An indoor robot carries its two driven wheels on rockers, left and right, that swing on one common cross shaft. The shaft also keeps the wheels parallel.

Positions are measured from the shaft's middle, alike on both sides:
- Fixed blocks with 20 mm bores hold it from 63 to 103 mm. An M6 set screw presses on it at 83 mm.
- Each rocker has two plain polymer bushes of 16 mm bore. Over their flanges they reach from 104 to 156 mm.
- The rockers swing 4° one way and 5.5° the other, and need about 0.2 mm of play at each end.
- They must not slide off, and must come off for service.
- At rest each side carries 158 N upward at 191 mm and 134 N upward at 130 mm. Allow double for bumps.

We need 200 a year.

One straight shaft through both blocks lines the rockers up by itself, which two stub pins would not. I turn it from 303 stainless, as the polymer bushes want a bare surface that doesn't rust, and grind it between centres.

The middle is 19.96 mm for the blocks, the ends 15.95 mm for the bushes. The shoulders at 103.8 mm and the ends at 156.2 mm leave each rocker 0.2 mm of play a side. Both ends have M6 threads 18 mm deep, for a screw and a washer that keep the rocker on.

The weakest place is the shoulder. The moment there is 158 × 87 + 134 × 26 = 17 N m, or 35 N m doubled. On a plain 16 mm section's 398 mm³ that would make 87 MPa, well under the steel's yield. Small chamfers lead the shaft into blocks and bushes.

A grinding wheel can't reach into sharp inner corners at the shoulders, and they would be notches at the weakest place. So each 15.95 mm end has a relief groove against its shoulder, 2 mm wide and 0.3 mm deep, with 0.3 mm radii. That leaves 15.35 mm, so 355 mm³ and 97 MPa, still well under yield. The groove runs 1.8 mm under the inner bush, which bears on the rest of its length.

The model, in CadQuery:

```python
"""Pivot shaft. One shaft for both rockers keeps the wheels parallel; z = 0 is its middle."""

import cadquery as cq

POST_TAP = 18
CASTER_X = 130
CARRIER_W = 50
SHAFT_D, SHAFT_PLAY, PIVOT_D, PIVOT_PLAY, END_PLAY = 20, 0.04, 16, 0.05, 0.2
BUSH_FLANGE = 1
RELIEF_W, RELIEF_DEPTH, RELIEF_R = 2, 0.3, 0.3  # the groove against each shoulder, where the grinding wheel runs out
CARRIER_SIDE = CARRIER_W / 2


def turned(*outline):
    """Half the section of a round piece, from (diameter, z) corners."""
    return cq.Workplane("XZ").polyline([(d / 2, z) for d, z in outline]).close()


SHOULDER_X, SHAFT_END = (CASTER_X + s * (CARRIER_SIDE + BUSH_FLANGE + END_PLAY) for s in (-1, 1))
SHAFT_FIT, PIVOT_FIT = SHAFT_D - SHAFT_PLAY, PIVOT_D - PIVOT_PLAY
RELIEF_FIT = PIVOT_FIT - 2 * RELIEF_DEPTH
SHAFT_TIP = [(PIVOT_FIT - 2, SHAFT_END), (PIVOT_FIT, SHAFT_END - 1), (PIVOT_FIT, SHOULDER_X + RELIEF_W), (RELIEF_FIT, SHOULDER_X + RELIEF_W - RELIEF_DEPTH),
             (RELIEF_FIT, SHOULDER_X), (SHAFT_FIT - 0.6, SHOULDER_X), (SHAFT_FIT, SHOULDER_X - 0.3)]

result = (
    turned((0, SHAFT_END), *SHAFT_TIP, *[(d, -z) for d, z in SHAFT_TIP[::-1]], (0, -SHAFT_END))
    .revolve(360, (0, 0, 0), (0, 1, 0))
    .edges("%CIRCLE")
    .filter(lambda e: abs(e.radius() - RELIEF_FIT / 2) < 0.01)
    .fillet(RELIEF_R)
    .faces(">Z").workplane(origin=(0, 0, SHAFT_END)).hole(6, POST_TAP)
    .faces("<Z").workplane(origin=(0, 0, -SHAFT_END)).hole(6, POST_TAP)
)
```
